- Seals the oil-filled gear chamber of a robot's wrist under its round cover.
- Datum: the chamber's axis.
- Housing: a milled face about 171 mm across, round a 145 mm bore whose mouth is chamfered to 146 mm.
- Cover: a flat rim out to 172 mm and 5 mm thick, held by eight M4 screws evenly spaced on a 160 mm circle.
- Ring gear: 142 mm across, turning in the bore on the chamber's axis. Its back stands 0.6 mm out of the housing's face, level with the gasket.
- Inside: mineral gear oil, ISO VG 150, splashed by the gears, with no pressure to speak of. Outside: dusty halls at 5 to 40 °C.
- The cover comes off for service.
- 1,500 a year, plus spares.

Mineral oil rules out many rubbers; NBR resists it and stays soft at 5 °C. A liquid sealant would also hold the oil, but it has to be scraped off each time the cover is opened.

The sheet is 1 mm thick. The screws squeeze it to about 0.8 mm, so it follows a milled face and a thin rim between screws that are 61 mm apart.

The ring is 172 mm outside, like the cover, and 149 mm inside, 3 mm more than the bore's chamfer. Rubber keeps its volume, so at 0.8 mm the 11.5 mm wide ring spreads to about 14.4 mm, by some 1.4 mm at each edge. Its inner edge then ends at the chamfer, 2 mm from the turning ring gear. With an opening of 146 mm, like the chamfer, the squeezed edge would hang about 1 mm into the bore and come within 0.4 mm of the gear, where a small error in cutting or placing lets it rub. Eight 4.5 mm holes on the 160 mm circle also hold it in place while the cover goes on. Between each hole and the oil 3.25 mm of rubber remain.

All edges are simple curves in one plane, so a steel-rule die cuts the ring and its holes in one stroke.

The model, in CadQuery:

```python
"""Wrist gasket."""

import cadquery as cq

CLEAR = {3: 3.4, 4: 4.5, 5: 5.5, 6: 6.6, 8: 9, 10: 11, 12: 13.5, 16: 18}
WRIST_D = 174
WRIST_CHAMBER_D = 145
GASKET_SHEET = 1

# Squeezed, the rubber spreads inward as far as the chamfer of the chamber's bore
result = (
    cq.Workplane("XY")
    .circle((WRIST_D - 2) / 2)
    .circle((WRIST_CHAMBER_D + 4) / 2)
    .polarArray(160 / 2, 0, 360, 8)
    .circle(CLEAR[4] / 2)
    .extrude(GASKET_SHEET)
)
```
